- Closes a ring-shaped channel from below and holds a light strip up in it, in a toy quadcopter's blade guard.
- Datum: the ring's axis, with z = 0 at its lower edge, upward; mm.
- Channel walls: radius 22.4 inside, 26.5 outside. The outer one can spring.
- Catches on the outer wall reach in to radius 25.9: two rigid hooks on one side, top faces z 1.05, and four beads opposite, crests up to z 0.55, backs sloping 40 degrees from the axis.
- Stops above: z 1.9.
- The strip's lower edge rests at z 1.8, between radius 23.3 and 23.55.
- Load: the strip's 0.3 g and knocks from 1.5 m drops. Fitted once, by hand, without glue.
- Some light should pass downward.
- 800,000 a year, four to a craft.

A flat ring is enough, since the channel already has the catches. It is 0.7 mm thick, which leaves 0.15 mm between hooks and stops.

The outer radius is 26.35 mm. That gives a 0.45 mm hold on the catches and about 0.15 mm of play to the wall. One side is tucked behind the hooks, then the other is pushed past the beads while the wall springs. A 0.25 mm chamfer on the upper edges leads it in.

The bore's radius is 22.9 mm: inside the strip's inner face, so the strip is carried over its full thickness, and 0.5 mm clear of the inner wall.

Translucent polypropylene lets light through and bends during fitting. Injection moulding forms ring and chamfer in one shot, with the gate mark on the rim, hidden in the channel.

The model, in FreeCAD:

```python
"""Ring cover. Closes the ring's channel from below, and keeps the light strip in its seat. Its rim is tucked behind the hooks, and snaps over the beads.
Here z = 0 is the cover's own underside, which sits at z 1.1 in the brief, measured from the lower edge of the guard's ring."""

import FreeCAD as App
import Part
from FreeCAD import Vector

WALL = 0.7
COVER_BORE_R = 22.9
COVER_R = 26.35
COVER_LEAD_IN = 0.25

cover = Part.makeCylinder(COVER_R, WALL).cut(Part.makeCylinder(COVER_BORE_R, WALL))
top_edges = [e for e in cover.Edges if e.BoundBox.ZMin > WALL / 2]
cover = cover.makeChamfer(COVER_LEAD_IN, top_edges)

result = cover
Part.show(result)
```
